On a glass stopcock the tapered plug is pulled into its barrel by an M8 nut over an O-ring 8 × 3.5, and something between the O-ring and the glass must turn with the plug, so that opening and shutting never works the nut loose. The barrel's end face is a ring from 11.2 to 16.2 mm across; the plug's M8 end passes through it and has a flat 3.2 mm from the axis, starting 2 mm inside that face. Turning takes about 0.2 N m by hand, the joint runs dry and meets solvent, and 720 are used each year.

This piece slides on glass at every turn without grease, and solvent reaches it. PTFE suits both.

The outside is 17 mm, so it covers the barrel's whole 16.2 mm end face. A D-shaped hole keys it to the plug: radius 4.15 mm, with its flat 3.35 mm from the axis, which is 0.15 mm of play on the round and on the flat. The washer therefore turns with the plug, and the slip happens against the glass and not under the nut.

At 5 mm thick it gives the soft PTFE a long bearing on the plug's flat. The disc is turned and faced on both sides, then the D is milled. The corners of the D have a 1.25 mm radius, which a 2.5 mm cutter can follow; they clear the sharp corners of the plug's flat by 0.08 mm.

The part in CadQuery (millimetres):

```python
"""Plug washer."""

import math

import cadquery as cq

M8 = (8, 1.25)
PLUG_FLAT = 3.2
WASHER_D, WASHER_T, WASHER_PLAY, WASHER_CORNER = 17, 5, 0.15, 1.25


def washer_hole():
    radius = M8[0] / 2 + WASHER_PLAY
    flat = PLUG_FLAT + WASHER_PLAY
    half_width = math.sqrt(radius**2 - flat**2)
    return (
        cq.Workplane("XY")
        .moveTo(-half_width, flat)
        .threePointArc((0, -radius), (half_width, flat))
        .close()
        .extrude(WASHER_T)
        .edges("|Z")
        .fillet(WASHER_CORNER)
    )


washer = cq.Workplane("XY").circle(WASHER_D / 2).extrude(WASHER_T).cut(washer_hole())

result = washer
```
